This plate closes the gearbox of a robot vacuum's left side brush, as seen from the front, and carries its motor. Datum: the brush axis at the case's rim, x inboard, y rearward, z up. The rim surrounds four shafts: brush (radius 15.5), second gear at (12.9, -10.8) (13.7), first gear at (26.4, -5.9) (13.8) and motor at (19.4, 6.3) (13.4). Case screws of 2.2 mm stand at (25.4, -25.0), (-12.8, 14.3) and (24.4, 25.0).

The motor stands on top: 32 mm across, with a 6.4 mm boss 1.6 mm high and two M2.5 threads 17 mm apart, at any turn. The gears' 2 mm pins end at z = 1.3. The first gear, 22.7 mm across, has its top at z = -0.5, and the second at -3.3. The brush gear's top is at -6.4, with a 3.2 mm bore that needs an upper bearing; a stalled brush pushes it sideways with 17 N. Make 50,000 a year.

One moulded plate can be lid, motor mount and bearing at once, so I choose acetal, which needs no bush for the slow brush gear. The plate is 2.5 mm thick and follows the rim, with three ears for the screws.

Under it stand a boss for each gear pin, ending 0.1 mm above its gear, and a longer post for the brush gear. This post ends in a 3 mm spigot that enters the gear's bore by 2 mm. The 17 N act about 7.4 mm below the plate, where the post is 4.5 mm thick: 126 N mm / 9 mm³ = 14 MPa, which acetal carries easily. The pin holes are blind and leave 1 mm of plate above them, so no pin can climb out.

The motor's screw heads hang in the gear room at the first gear's height. I turn their line 75° from the line to that gear, and the nearer head then clears its teeth by 0.5 mm.

The model, in build123d:

```python
"""Brush cover L, in the robot's coordinates: the brief's datum lies at (-88.5, -87, 38.7), with the same axes."""

import functools
import math
from build123d import *

LONG_DRAFT = 0.6  # on deep walls and in bores
SMALL_CLEAR = 2.5
BRUSH = (88.5, -87)
PINION_TEETH = 12
STAGES = [(0.5, 44), (0.6, 36), (0.7, 30), (0.8, 26)]
BRUSH_STAGE = (0.7, 36)
LAYERS = [(3, 5.5), (5.8, 8.6), (8.9, 11.9), (12.2, 19)]  # faces of each stage's wheel, from the motor's face; this gearbox has the first three
GEAR_PIN = 2
GEAR_BOSS = 4.8
COVER_T = 2.5
MOTOR_TURN = 75  # of its screws, from the line to the first gear
MOTOR_PITCH = 17
MOTOR_BOSS = 6.4
BRUSH_FLOOR = 27
BRUSH_CEILING = 11.7
BRUSH_FACE = BRUSH_FLOOR + BRUSH_CEILING + COVER_T


def level(z):
    return Plane.XY.offset(z)


def step(point, length, angle):
    return point[0] + length * math.cos(math.radians(angle)), point[1] + length * math.sin(math.radians(angle))


def heading(a, b):
    return math.degrees(math.atan2(b[1] - a[1], b[0] - a[0]))


def hull(*discs):
    """The outline of a band stretched round discs (centre, radius), which are given anticlockwise."""
    pairs = list(zip(discs, discs[1:] + discs[:1]))
    normals = [heading(a, b) - math.degrees(math.acos((ra - rb) / math.dist(a, b))) for (a, ra), (b, rb) in pairs]
    with BuildSketch() as sketch:
        with BuildLine():
            for k, ((a, ra), (b, rb)) in enumerate(pairs):
                CenterArc(a, ra, normals[k - 1], (normals[k] - normals[k - 1]) % 360)
                Line(step(a, ra, normals[k]), step(b, rb, normals[k]))
        make_face()
    return sketch.sketch


def posts(points, d, root, tip, mode=Mode.ADD, angle=LONG_DRAFT):
    """Round bosses or pockets, d across at the tip and drafted toward the root."""
    radii = [d / 2 + abs(tip - root) * math.tan(math.radians(angle)), d / 2][:: 1 if tip > root else -1]
    with Locations(*[(x, y, (root + tip) / 2) for x, y in points]):
        Cone(*radii, abs(tip - root), mode=mode)


def rods(points, d, z0, z1, mode=Mode.ADD):
    with Locations(*[(x, y, (z0 + z1) / 2) for x, y in points]):
        Cylinder(d / 2, abs(z1 - z0), mode=mode)


def holes(points, d, z0, z1):
    rods(points, d, z0, z1, Mode.SUBTRACT)


def centres(stage):
    module, teeth = stage
    return module * (PINION_TEETH + teeth) / 2


def motor_screws(shafts):
    across = heading(*shafts[:2]) + MOTOR_TURN
    return [step(shafts[0], way * MOTOR_PITCH / 2, across) for way in (-1, 1)]


def brush_shafts():
    """Motor, two gear pins and spindle of the brush unit on the +x side."""
    second = step(BRUSH, centres(BRUSH_STAGE), 220)
    first = step(second, centres(STAGES[1]), 160)
    return [step(first, centres(STAGES[0]), 60), first, second, BRUSH]


def brush_screws():
    motor, first, _, spindle = brush_shafts()
    return [step(first, 19.2, 273), step(spindle, 19.2, 48), step(motor, 19.4, 105)]


def brush_outline(inset=0):
    return hull(*[(at, r - inset) for at, r in zip(brush_shafts(), (13.4, 13.8, 13.7, 15.5))])


def brush_flange():
    with BuildSketch() as sketch:
        add(brush_outline())
        for ear, shaft in zip(brush_screws(), (brush_shafts()[k] for k in (1, 3, 0))):
            add(hull((ear, 3.2), (step(ear, 9, heading(ear, shaft)), 4.5)))
    return sketch.sketch


@functools.cache
def make_brush_cover_r():
    shafts = motor, first, second, spindle = brush_shafts()
    under, gear_top = BRUSH_FACE - COVER_T, BRUSH_FACE - LAYERS[2][0]
    with BuildPart() as cover:
        with BuildSketch(level(under)):
            add(brush_flange())
        extrude(amount=COVER_T)
        for pin, (z, _) in zip((first, second), LAYERS):
            posts([pin], GEAR_BOSS, under, BRUSH_FACE - z + 0.1)
        posts([spindle], 4.4, under, gear_top + 0.2)  # upper bearing of the brush gear
        rods([spindle], 3, gear_top - 2, gear_top + 0.2)
        holes([first, second], GEAR_PIN + 0.04, gear_top, BRUSH_FACE - 1)
        holes([motor], MOTOR_BOSS + 0.1, under, BRUSH_FACE)
        holes(motor_screws(shafts), 2.8, under, BRUSH_FACE)
        holes(brush_screws(), SMALL_CLEAR, under, BRUSH_FACE)
    return cover.part


piece = make_brush_cover_r()
plane = Plane.YZ

with BuildPart() as twin:
    add(piece.mirror(plane))

result = twin.part
```
